The lower front of an indoor robot needs a smooth cover, 1,000 a year, that people may brush against. In mm from the centre line (right positive) and the floor, it hangs on a flat steel face by two M5 screws at ±142, 202 high, and lets through four 16 mm sensor noses at ±119 and ±145, 161 high, and two charging contacts of 30 x 22 at 0, 95 and 145 high, each held from outside by M4 countersunk screws at ±29. Castor wheels 125 high swing with a 101 radius round points at ±203, 79 behind the steel face; a scanner guard reaches in to -183, a corner guard begins at 211.6, a light band 8 high and 32 deep lies on top beneath a laser plane at 193, and 50 must stay free below.

At 1,000 a year a one-sided forming tool is far cheaper than an injection mould for this size. So the skirt is ABS sheet, thermoformed to a 3 mm wall and routed.

It stands 42 mm out from the steel face, with 3 degrees of draft to leave the tool and 8 mm rounded outer edges for people's legs. The top forms a ledge at 180 mm, sloping up to 182 at its root. A light band of 8 mm then ends near 190, under the laser.

Behind the ledge an upstand, 320 mm wide, rises to 211 mm and takes the two M5 screws. The lower edge is at about 50 mm. Only a central tongue comes down that far, 188 mm wide at the bottom; beside it the edge arches up to 142 mm, clear of the castors.

The ends are cut at -182 and 211 mm to meet the two guards. Sensor holes are 18 mm, and the contacts' windows leave 0.5 mm all round.

The model, in CadQuery:

```python
"""Front skirt. X runs from the centre line to the robot's left, so the brief's places across change sign here; Y runs up from the floor, Z outward from the steel face."""

import math
import cadquery as cq

LENGTH = 890
CLEARANCE = 50
SKIN, EDGE_R = 3, 8  # formed wall
HOOD_Z = 213
SKIRT_DEPTH, SKIRT_DRAFT, SKIRT_TRIM, ROOT_R = 42, 3, 7, 3
LEDGE_Z, ARCH_Z, UPSTAND_Z, SKIRT_SCREW_Z = 180, 142, 211, 202
END_ENDS, END_UPSTAND, END_TONGUE, END_ARCH_R, END_SCREWS = (-211, 182), (-165, 155), (94, 120), 45, (-142, 142)
SONAR_Y = 132
SONAR_Z = 161
SONAR_PITCH = 26
PAD = (30, 22)
PAD_Z = (95, 145)
PAD_SCREWS = 58
BOTH = (-1, 1)
FREE = {3: 3.4, 4: 4.5, 5: 5.5, 6: 6.6, 8: 9, 10: 11, 12: 13.5}  # clearance holes, ISO 273
SUNK_HEAD = 2.24  # across, in diameters, ISO 10642


def block(xs, ys, zs):
    """A block between limits."""
    xs, ys, zs = sorted(xs), sorted(ys), sorted(zs)
    return (
        cq.Workplane("XY")
        .box(xs[1] - xs[0], ys[1] - ys[0], zs[1] - zs[0], centered=False)
        .translate((xs[0], ys[0], zs[0]))
    )


def span(size, middle=0):
    return (middle - size / 2, middle + size / 2)


def slope(degrees):
    return math.tan(math.radians(degrees))


def outline(left, right, low, tongue, arch_r, by):
    """The outline of the skirt's face, moved inward."""
    shift = by * math.tan(math.atan2(ARCH_Z - low, tongue[1] - tongue[0]) / 2)
    foot, arch = tongue[0] - shift, tongue[1] - shift
    left, right = left + by, right - by
    bottom, under, top = low + by, ARCH_Z + by, LEDGE_Z - by
    corners = [(-foot, bottom), (foot, bottom), (arch, under), (right, under),
               (right, top), (left, top), (left, under), (-arch, under)]
    return (
        cq.Sketch()
        .polygon([*corners, corners[0]])
        .vertices("not (<X or >X or <Y)").fillet(arch_r + by).reset()
        .vertices("<Y").fillet(14 - by).reset()
        .vertices("<X or >X").fillet(12 - by).reset()
    )


def skirt_body(ends, tongue, arch_r, wall=0, margin=30):
    """A skirt on its forming flange, or with a wall the room behind it: X along it, Y up, Z outward."""
    left, right, low = ends[0] - 25, ends[1] + 25, CLEARANCE + 2
    root, rise = SKIN - wall, SKIRT_DEPTH - SKIN
    face = outline(left, right, low, tongue, arch_r, wall - rise * slope(SKIRT_DRAFT))
    raised = cq.Workplane("XY").placeSketch(face).extrude(rise, taper=SKIRT_DRAFT).translate((0, 0, root))
    root_edges = cq.selectors.BoxSelector(
        (left - 10, low - 10, root - 0.1), (right + 10, UPSTAND_Z + 10, root + 0.1)
    )
    return (
        block((left - margin, right + margin), (low - margin, UPSTAND_Z + margin), (-10 - wall, root))
        .union(raised)
        .edges(root_edges).fillet(ROOT_R + wall)
        .faces(">Z").edges().fillet(EDGE_R - wall)
    )


def skirt_shell(ends, upstand, tongue, arch_r, screws):
    """The formed shell, trimmed so that only an upstand is left of its flange."""
    shell = (
        skirt_body(ends, tongue, arch_r)
        .cut(skirt_body(ends, tongue, arch_r, SKIN, 35))
        .intersect(block(ends, (0, UPSTAND_Z), (-1, SKIRT_DEPTH + 1)))
        .cut(block(span(LENGTH), (0, LEDGE_Z - 15), (-1, SKIRT_TRIM)))
    )
    for end, side in zip(upstand, BOTH):
        shell = shell.cut(block((end, side * LENGTH), (0, HOOD_Z), (-1, SKIRT_TRIM)))
    return (
        shell.copyWorkplane(cq.Workplane("XY", origin=(0, 0, SKIN)))
        .pushPoints([(x, SKIRT_SCREW_Z) for x in screws])
        .hole(FREE[5], SKIN)
    )


skirt = (
    skirt_shell(END_ENDS, END_UPSTAND, END_TONGUE, END_ARCH_R, END_SCREWS)
    .copyWorkplane(cq.Workplane("XY", origin=(0, 0, SKIRT_DEPTH)))
    .pushPoints([(x, SONAR_Z) for s in BOTH for x in span(SONAR_PITCH, s * SONAR_Y)])
    .hole(18, SKIN)
    .pushPoints([(x, z) for x in span(PAD_SCREWS) for z in PAD_Z])
    .cskHole(FREE[4], SUNK_HEAD * 4, 90, SKIN)
)
for z in PAD_Z:
    window = block(span(PAD[0] + 1), span(PAD[1] + 1, z), (SKIRT_DEPTH - SKIN, SKIRT_DEPTH))
    skirt = skirt.cut(window.edges("|Z").fillet(3.5))

result = skirt
```
